Please design the support that carries a belt-driven alternator above a mower's deck and lets us tension its belt.

Datum: the alternator's axis, upright, where it meets the deck's top. The mounting face is 121 mm up and looks down. It has an 80 mm register, 3 mm deep, and two M8 threads on a 104 mm circle, one ahead and to the right, the other opposite. The pulley hangs below it, 76.5 mm across, with the belt 98 mm above the deck. The belt leaves to the left, 17 degrees towards the rear.

The deck has four M8 nuts, 90 mm ahead and behind and 30 mm to either side. The axis must be able to move 20 mm left and right of this place.

The alternator weighs 5.4 kg; reckon on 250 N of belt pull, and engine vibration. 400 a year.

The pulley hangs under its mount, so the support has to be a bridge with the belt running out of its open side. A hat section does this: one piece of 4 mm S235, laser-cut and folded four times. A plate is welded into its right-hand end before it is powder-coated.

It is 140 mm wide outside and 121 mm high. The belt leaves between the walls and clears the nearer one by about 5 mm in spite of its angle. The walls are 120 mm long and stand in line with the tensioning travel, so they take the belt's pull, 250 N × 98 mm = 25 N m, edge-on, where they are stiffest.

Fore and aft the hat alone is too soft, because there the walls bend flatwise. The belt's share that way, 250 N × sin 17° = 73 N, is harmless, but the vibration is not: the two walls give about 320 N/mm if the feet hinge and 1350 N/mm if they hold firmly, so the 5.4 kg alternator would sway at some 40 to 80 Hz, and a mower engine turns at 50 to 60 Hz. So a 4 mm plate, 132 mm wide and 109 mm high, is welded to both walls and the top at the right-hand end, away from the belt, with its upper corners cut off by 4 mm to clear the bends. It takes the sway edge-on, and what still gives in the stand is the feet, 22 mm from wall to screw. If only the 60 mm of each foot beside the plate counts, a foot gives 19 kN/mm, and the alternator's middle, some 170 mm up, is held by 2 × 19 × (90 / 170)² = 11 kN/mm. On a rigid deck that makes over 200 Hz, well above the engine's speed. But the deck's sheet bends at the nuts too: to keep the sway above 100 Hz, it must offer about 5 kN/mm at each pair of nuts, ahead and behind. This has to be checked on the deck, and a softer one needs a brace under the nuts.

The top has an 80.5 mm hole. It centres the register, and the pulley passes through it, so the alternator drops in complete. Two 9 mm holes take its screws.

Each 36 mm foot has two slots, 9 mm wide with 40 mm between the ends' centres, which give the 20 mm each way.

The model, in CadQuery:

```python
"""Alternator stand."""

import cadquery as cq

CLEAR = {3: 3.4, 5: 5.5, 6: 6.6, 8: 9, 10: 11, 12: 13.5, 16: 17}
DECK_TOP = 166
ALTERNATOR_Z = 287
ALTERNATOR_SCREWS = 104
STAND_T, STAND_HALF, STAND_FOOT, STAND_W, STAND_BOLTS, STAND_TRAVEL = 4, 70, 36, 120, (180, 60), 40


def hat(half, foot, height, t, width):
    """A sheet folded into a hat; the inside radius of its bends is t."""
    right = [
        (half + foot, 0), (half + foot, t), (half, t), (half, height),
    ]
    left = [(-x, z) for x, z in right[::-1]]
    inside = [(-half + t, 0), (-half + t, height - t), (half - t, height - t), (half - t, 0)]
    return (
        cq.Workplane("XZ")
        .polyline(right + left + inside)
        .close()
        .extrude(width / 2, both=True)
        .edges("|Y")
        .filter(lambda e: abs(e.Center().x) < half + 1 and 1 < e.Center().z < height - 1)
        .fillet(t)
        .edges("|Y")
        .filter(lambda e: abs(e.Center().x) < half + 1 and not 1 < e.Center().z < height - 1)
        .fillet(2 * t)
    )


def hat_end(half, low, height, t):
    """The plate that is welded into one end of a hat; its upper corners clear the bends."""
    x, top = half - t, height - t
    return (
        cq.Workplane("XZ")
        .workplane(offset=(STAND_W - t) / 2)  # away from the belt
        .polyline([(-x, low), (x, low), (x, top - t), (x - t, top), (-x + t, top), (-x, top - t)])
        .close()
        .extrude(t / 2, both=True)
    )


height = ALTERNATOR_Z - DECK_TOP

openings = (
    cq.Workplane("XY")
    .circle(80.5 / 2)
    .polarArray(ALTERNATOR_SCREWS / 2, -45, 360, 2)
    .circle(CLEAR[8] / 2)
    .rarray(*STAND_BOLTS, 2, 2)
    .slot2D(STAND_TRAVEL + CLEAR[8], CLEAR[8], 90)
    .extrude(height)
)

result = (
    hat(STAND_HALF, STAND_FOOT, height, STAND_T, STAND_W)
    .union(hat_end(STAND_HALF, 2 * STAND_T, height, STAND_T))
    .cut(openings)
)
```
